In a child's walking exoskeleton, this part ties the eye of a linear actuator to the frame. The frame there is two aluminium plates, each 6.35 mm thick and 50.8 mm apart, with 12 mm reamed holes in line. The eye is 18 mm wide with a 12 mm bore. It sits midway between the plates, held there by loose sleeves, and swings up to 16° each way; at the lower end of the knee's actuator it turns through about 90°. The actuator pushes or pulls up to 4,700 N before its brake slips. The child is on one side, where no more than 5 mm may stand proud; the fitter works from the other side. The plates must not be squeezed onto the eye. Indoor use; 20 needed a year.

The eye loads the middle of a span, so bending decides. With 57.15 mm between plate centres, half the load gives 2,350 N × (28.6 − 4.5) mm = 57 N·m. On a diameter of 11.97 mm that is about 340 MPa. Quenched and tempered 42CrMo4 carries this with room; 6061 aluminium or mild steel would not.

The pin is turned from bar and ground to 11.97 mm, 0.03 under the holes, so it slides in by hand and the eye turns freely. A head of 18 × 3 mm with a 1 mm chamfer faces the child. The other end has an M6 thread 13 mm deep for a screw and washer.

The shank is 64 mm long, 0.5 more than the 63.5 mm over the plates. The washer therefore seats on the pin's end, and tightening the screw never pinches the plates.

The pin is loose in the plates, so with a smooth round head it would turn with the screw, which could then be neither tightened nor undone properly. The head therefore has a hexagon socket for a 5 mm key, 3 mm deep. The key holds the pin from the child's side, from which the pin is put in, while that side is still open. The socket is broached in a 5.2 mm hole, drilled 4.5 mm deep to leave room for the chips.

The model, in FreeCAD:

```python
"""Anchor pin. Carries an actuator's eye between two plates; its washer seats on its end, so that the screw never draws the plates onto the eye."""

import math
import FreeCAD as App
import Part
from FreeCAD import Vector

Z = Vector(0, 0, 1)
PLATE = 6.35
GAP = 50.8
HALF = GAP / 2 + PLATE
PIN_HEAD_T = 3
SOCKET_W, SOCKET_DEPTH = 5.08, 3  # takes a 5 mm key, which keeps the pin from turning with its screw
SOCKET_DRILL, SOCKET_DRILL_DEPTH = 5.2, 4.5  # drilled first, with room for the broach's chips
FRAME_THREAD = 13
EYE_D = 12
SPACER_D = 18
ANCHOR_PLAY = 0.03
ANCHOR_LONG = 0.5
PITCH = {3: 0.5, 4: 0.7, 5: 0.8, 6: 1, 8: 1.25, 10: 1.5, 12: 1.5}  # M12 is a fine thread
CORE = {3: 2.5, 4: 3.3, 5: 4.2, 6: 5, 8: 6.8, 10: 8.5, 12: 10.5}


def tap(shape, spots, way, size, depth):
    """Blind tapped holes, drilled three pitches deeper than the thread."""
    core, deep = CORE[size] / 2, depth + 3 * PITCH[size]
    for at in spots:
        thread = Part.makeCylinder(size / 2, depth, at, way)
        drill = Part.makeCylinder(core, deep, at, way)
        tip = Part.makeCone(core, 0, 0.6 * core, at + way * deep, way)
        shape = shape.cut(thread.multiFuse([drill, tip]))
    return shape


grip = 2 * HALF

r, head, length = (EYE_D - ANCHOR_PLAY) / 2, SPACER_D / 2, grip + ANCHOR_LONG
bottom = Vector(0, 0, -PIN_HEAD_T)

pin = Part.makeCone(head - 1, head, 1, bottom).multiFuse([
    Part.makeCylinder(head, PIN_HEAD_T - 1, bottom + Z),
    Part.makeCylinder(r, length - 1),
    Part.makeCone(r, r - 1, 1, Vector(0, 0, length - 1)),
]).removeSplitter()
pin = tap(pin, [Vector(0, 0, length)], -Z, 6, FRAME_THREAD)

drill_r = SOCKET_DRILL / 2
drill = Part.makeCylinder(drill_r, SOCKET_DRILL_DEPTH, bottom)
tip = Part.makeCone(drill_r, 0, 0.6 * drill_r, bottom + Z * SOCKET_DRILL_DEPTH)
pin = pin.cut(drill.fuse(tip))

corner_r = SOCKET_W / 2 / math.cos(math.pi / 6)
corners = [Vector(corner_r * math.cos(k * math.pi / 3), corner_r * math.sin(k * math.pi / 3), -PIN_HEAD_T) for k in range(6)]
socket = Part.Face(Part.makePolygon(corners + corners[:1])).extrude(Z * SOCKET_DEPTH)
pin = pin.cut(socket).removeSplitter()

result = pin
Part.show(result)
```
